- Reinforces the point of a grab's jaw from below, where it digs into stone and scrap.
- Lies on the scoop plate, which is 8 mm thick and curved to R250 on this side. The curve ends 71 mm before the point. From there the scoop runs straight and tapers from 140 mm wide to a point about 3 mm wide.
- Two spine plates, 82 mm over the outside, end on this part 20 mm past the end of the curve; their edges can be cut to suit it.
- The point stands at the grab's centre line, next to three others. It must not be wider than the scoop there.
- Loads at the point: 3.7 kN downward and 6 kN outward, with heavy abrasion.
- 600 a year.

The last 51 mm of the point stands free of the spine, so it bends there and wears fastest. I double it with 10 mm wear plate of 450 HB, laser-cut.

The 3.7 kN downward load makes about 3,700 × 51 = 189,000 Nmm where the spine ends. The point slopes down at 15° when the grab is shut, so the 6 kN outward load bends it the same way: 6,000 × 51 × sin 15° = 79,000 Nmm more, 268,000 Nmm in all. The plate is about 102 mm wide there, so this part alone would see some 158 MPa from bending and 6 MPa from compression, 164 MPa together. Plate of 450 HB yields at about 1,100 MPa. It can therefore still carry both loads when the scoop above it has worn thin.

The sides follow the scoop's taper exactly, so the tips close as before. At the back a heel runs on for 15° of the curve, about 65 mm, and is rolled to fit. That brings the plate's end well back above the spine, away from the free point. The heel keeps a width of 140 mm, narrower than the scoop there, which leaves a ledge for the weld. The plate is preheated before welding.

CAD program (FreeCAD, mm):

```python
"""Tip plate. Doubles the point of the shell, which is the scoop plate, from below.

Drawn in its place in the shut grab: the z axis is the grab's centre line, z = 0 the height of the jaw pivots, and x points outward."""

import FreeCAD as App
import Part
from FreeCAD import Vector
from math import cos, radians, sin

SHELL_T, SHELL_CENTRE, SHELL_R = 8, (11, -287), 250
NECK_ANGLE, SHOULDER_ANGLE, POINT_ANGLE = 28, -35, -75  # round the shell's centre
NECK_LEN, NECK_HALF, POINT_LEN, FLANK_BOW = 124, 38, 71, 6  # the shell's straight upper end and half its width, its straight point, and the bow of its flanks
SEAM = 3.5  # each shell edge stays so far inside its quarter of the grab, as a tip may shut 3.3 off its place
TIP_T, TIP_ANGLE = 10, -60


def polar(centre, radius, angle):
    """The point so far from centre, at that angle."""
    return (centre[0] + radius * cos(radians(angle)), centre[1] + radius * sin(radians(angle)))


def across(point, angle):
    """A place for a plate that spans the tine: x runs from the point at that angle."""
    return App.Placement(Vector(point[0], 0, point[1]), App.Rotation(Vector(0, 1, 0), -angle))


def on_shell(angle, out=0, run=0):
    """A point off the shell's outer face at that angle, and so far on along the tangent toward the tip."""
    return polar(polar(SHELL_CENTRE, SHELL_R + out, angle), run, angle - 90)


def shell_half(angle, run=0):
    """Half the shell's width: it swells from neck to shoulder, and from there on keeps inside its quarter."""
    if angle <= SHOULDER_ANGLE:
        return on_shell(angle, -SHELL_T, run)[0] - SEAM
    way = (NECK_LEN + run + SHELL_R * radians(NECK_ANGLE - angle)) / (NECK_LEN + SHELL_R * radians(NECK_ANGLE - SHOULDER_ANGLE))
    return NECK_HALF + (shell_half(SHOULDER_ANGLE) - NECK_HALF) * way + 4 * FLANK_BOW * way * (1 - way)


def rolled_section(inner, outer, angle):
    """The section of a plate that follows the shell from that angle to its point."""
    def point(at, out, run=0):
        x, z = on_shell(at, out, run)
        return Vector(x, 0, z)

    middle = (angle + POINT_ANGLE) / 2
    return Part.Face(Part.Wire([
        Part.Arc(point(angle, inner), point(middle, inner), point(POINT_ANGLE, inner)).toShape(),
        Part.LineSegment(point(POINT_ANGLE, inner), point(POINT_ANGLE, inner, POINT_LEN)).toShape(),
        Part.LineSegment(point(POINT_ANGLE, inner, POINT_LEN), point(POINT_ANGLE, outer, POINT_LEN)).toShape(),
        Part.LineSegment(point(POINT_ANGLE, outer, POINT_LEN), point(POINT_ANGLE, outer)).toShape(),
        Part.Arc(point(POINT_ANGLE, outer), point(middle, outer), point(angle, outer)).toShape(),
        Part.LineSegment(point(angle, outer), point(angle, inner)).toShape(),
    ]))


wide, narrow = shell_half(POINT_ANGLE), shell_half(POINT_ANGLE, POINT_LEN)
section = rolled_section(0, TIP_T, TIP_ANGLE)
tip = section.translated(Vector(0, -wide, 0)).extrude(Vector(0, 2 * wide, 0))

place = across(on_shell(POINT_ANGLE), POINT_ANGLE - 90)
for side in (1, -1):
    corners = [(0, wide), (2 * POINT_LEN, 2 * narrow - wide), (2 * POINT_LEN, wide), (0, wide)]
    outline = Part.makePolygon([Vector(x, side * y, -2 * TIP_T) for x, y in corners])
    flank = Part.Face(outline).extrude(Vector(0, 0, 4 * TIP_T))
    tip = tip.cut(flank.transformed(place.toMatrix()))

result = tip.removeSplitter()
Part.show(result)
```
